The cylinders of a lift table turn its inner arms through a square tube on the centre pivot's axis. Each tube end needs a connecting piece to the arm beside it.
- The tube is 120 x 120 x 8 mm, centred on the pivot. A hub of 80 mm diameter runs through the joint on the same axis.
- The arm's side plate is 6 mm thick and 200 mm deep, with the pivot at mid-depth.
- The arm's inner face is 325 mm from the lift's middle, and the tube ends at 310 mm.
- Each joint passes up to 11 kNm of torque about the pivot, as the table's load lies off the middle, and up to 4.8 kNm of bending from the tube.
- Welded construction; two a lift, 300 a year.

Torque has to pass from a thick tube into a thin side plate, so the joint must grow in size on the way. A 150 mm square plate does that. It stands 15 mm out round the tube, enough for a fillet weld, and leaves 25 mm of arm above and below for its own.

Round the tube the weld carries T / 2A = 11 kNm / (2 x 120²) = 382 N/mm. Round the doubler's edge it is 244 N/mm, so the 6 mm plate gets the gentler share.

The thickness of 15 mm fills the space between arm and tube, and spreads the bending that would otherwise press the tube's walls into the side plate.

The hole is 80.4 mm, so the hub slips through and can be welded to the doubler too. The part is laser-cut from S355, with 16 mm corner radii.

The part in FreeCAD (millimetres):

```python
"""Centre doubler. z is the pivot's axis; z = 0 is the plate's mid-thickness, 317.5 from the lift's middle."""

import FreeCAD as App
import Part
from FreeCAD import Vector

HUB_D = 80
BOSS_PLAY = 0.4
CENTRE_DOUBLER = (150, 150, 15)


def slab(w, h, t, radius, z=0):
    """A rectangular plate with rounded corners."""
    plate = Part.makeBox(w, h, t, Vector(-w / 2, -h / 2, z))
    corners = [e for e in plate.Edges if e.BoundBox.ZLength > t / 2]
    return plate.makeFillet(radius, corners)


w, h, t = CENTRE_DOUBLER
doubler = slab(w, h, t, 16, z=-t / 2)
hole = Part.makeCylinder((HUB_D + BOSS_PLAY) / 2, t + 2, Vector(0, 0, -t / 2 - 1))
doubler = doubler.cut(hole)

result = doubler
Part.show(result)
```
